- Closes one end of an oil-filled transformer tank, between the tank's lower part and the frame that carries its cover.
- Heights are from the ground. The lower end plate stops at 283 mm and the frame starts at 637 mm; their outer faces share one plane.
- Finned walls at front and rear have flat inner faces 280 mm apart. They run 11.5 mm out past that plane. The front one spans 258 to 648 mm in height.
- Gussets 4 mm thick, reaching 11.5 mm out, close the ends of the corner seams.
- The finned walls are meant to do the flexing as the oil swells; this wall should move little.
- Pressure at its lower edge: 0.106 bar in normal service (0.05 at the relief valve plus 0.65 m of oil), and 0.556 bar once (0.5 at the valve plus the same oil), when a lasting bulge is allowed.
- Suction when the oil shrinks in the cold: up to 0.15 bar at the relief valve, which leaves 0.128 bar at this wall's upper edge, under 0.26 m of oil.
- Outdoors, -40 to +40 °C.
- Quantity: 1,000 a year.

A flat panel with a lip along each side does this job. It is laser-cut from 2 mm S235 and bent twice, which needs no special tooling.

The lips turn outward and end 11.5 mm from the panel's inner face, flush with the finned walls. Each corner is then two sheet edges side by side, which can be welded from outside over the full height.

The panel is 390 mm high, from 258 to 648 mm. It laps the lower plate by 25 mm and the frame by 11 mm, and ends level with the front finned wall.

Taken as a strip clamped at both sides, it sees 0.0106 × 280²/(2 × 2²) = 104 MPa in normal service, against a yield of 235. The same sum gives 125 MPa for the suction of 0.128 bar, which is also below yield. At 0.556 bar it gives 545 MPa, so the panel may keep a bulge, as allowed.

The bends have a 2 mm inside radius and so 4 mm outside. The small channel this leaves behind each corner is as wide as the gussets are thick.

The model, in CadQuery:

```python
"""End wall. Its lips turn outward (+x) and are edge-welded to the fin walls.
z = 0 is its lower edge, 258 mm above the ground."""

import cadquery as cq

TANK_W = 280
WALL_H = 390
END_T, END_R, SEAM_LIP = 2, 2, 11.5

inside = (
    cq.Workplane("XY", origin=(END_T, 0, 0))
    .box(SEAM_LIP - END_T, TANK_W - 2 * END_T, WALL_H, centered=(False, True, False))
    .edges("|Z and <X")
    .fillet(END_R)
)

wall = (
    cq.Workplane("XY")
    .box(SEAM_LIP, TANK_W, WALL_H, centered=(False, True, False))
    .edges("|Z and <X")
    .fillet(END_R + END_T)
    .cut(inside)
)

result = wall
```
